A platform beside a robot's column carries the welding power source and the control cabinet, and two of these members run out from the column along its edges. Measured from the column's face, cross joists 50 mm high meet its side at 25, 333, 708 and 1,063 mm, a 6 mm deck lies on top, and the inside of the end apron is at 1,116 mm. The platform is held at the first two joists only; beyond the second, 230 kg of equipment and deck are centred 0.42 m out, shared by both members, and a 100 kg person may stand on one of them 0.75 m out. The yearly number is 120.

This is a cantilever from the second joist. Half the equipment gives 115 × 9.81 × 0.42 = 474 N m and the person 736 N m, so one member sees 1.21 kN m.

I take square hollow section 50 × 50 × 4 mm in S235. Its section modulus is 9,500 mm³ and the stress 127 N/mm², a little over half of yield, before the welded deck helps. A flat bar of that weight would twist when someone steps on its edge; a closed tube does not.

At 50 mm it is as high as the joists, so the deck rests on one level and the joists butt against a full side. The length is 1,098 mm. That carries it past the last joist and leaves 18 mm to the apron. Both ends are sawn square and there are no holes: everything that meets it is welded.

The model, in build123d:

```python
"""Bearer. y = 0 is its outer end, by the apron; the column's face is at y = 1098."""

import math
from build123d import *

X = Vector(1, 0, 0)
Y = Vector(0, 1, 0)
CUT = Mode.SUBTRACT
COLUMN_Y = 292
TUBE, TUBE_WALL = 50, 4
BEARER_END = -1390


def facing(origin, way, across=None):
    """A place whose z points this way, and whose x lies along the global X if it can."""
    return Location(Plane(origin, x_dir=across or (Y if abs(way.X) > 0.9 else X), z_dir=way))


ORIGIN = Vector(0, 0, 0)
ALONG_Y = facing(ORIGIN, Y)


def normal(place):
    return Plane(place).z_dir


def outline(corners):
    """A face through corners (u, v) or (u, v, radius)."""
    points, ends, edges = [Vector(c[0], c[1]) for c in corners], [], []
    for k, corner in enumerate(corners):
        at = points[k]
        back, on = (points[k - 1] - at).normalized(), (points[(k + 1) % len(points)] - at).normalized()
        radius, half = corner[2] if len(corner) > 2 else 0, math.radians(back.get_angle(on)) / 2
        reach = radius / math.tan(half)
        ends.append((at + back * reach, at + (back + on).normalized() * radius * (1 / math.sin(half) - 1) if radius else at, at + on * reach))
    for (start, middle, end), (following, *_) in zip(ends, ends[1:] + ends[:1]):
        if start != end:
            edges.append(Edge.make_three_point_arc(start, middle, end))
        if end != following:
            edges.append(Edge.make_line(end, following))
    return Face(Wire(edges))


def oblong(w, h, r=0, at=(0, 0)):
    return [(at[0] + u * w / 2, at[1] + v * h / 2, r) for u, v in ((-1, -1), (1, -1), (1, 1), (-1, 1))]


def slab(corners, start, end, place=Location(), mode=Mode.ADD):
    extrude(place * Pos(0, 0, start) * outline(corners), amount=abs(end - start), dir=normal(place) * (end - start), mode=mode)


def box_tube(w, h, wall, r, start, end, place=Location()):
    slab(oblong(w, h, r), start, end, place)
    slab(oblong(w - 2 * wall, h - 2 * wall, r - wall), start, end, place, CUT)


def frame_tube(start, end, place):
    box_tube(TUBE, TUBE, TUBE_WALL, 2 * TUBE_WALL, start, end, place)


with BuildPart() as tube:
    frame_tube(0, -COLUMN_Y - BEARER_END, ALONG_Y)

result = tube.part
```
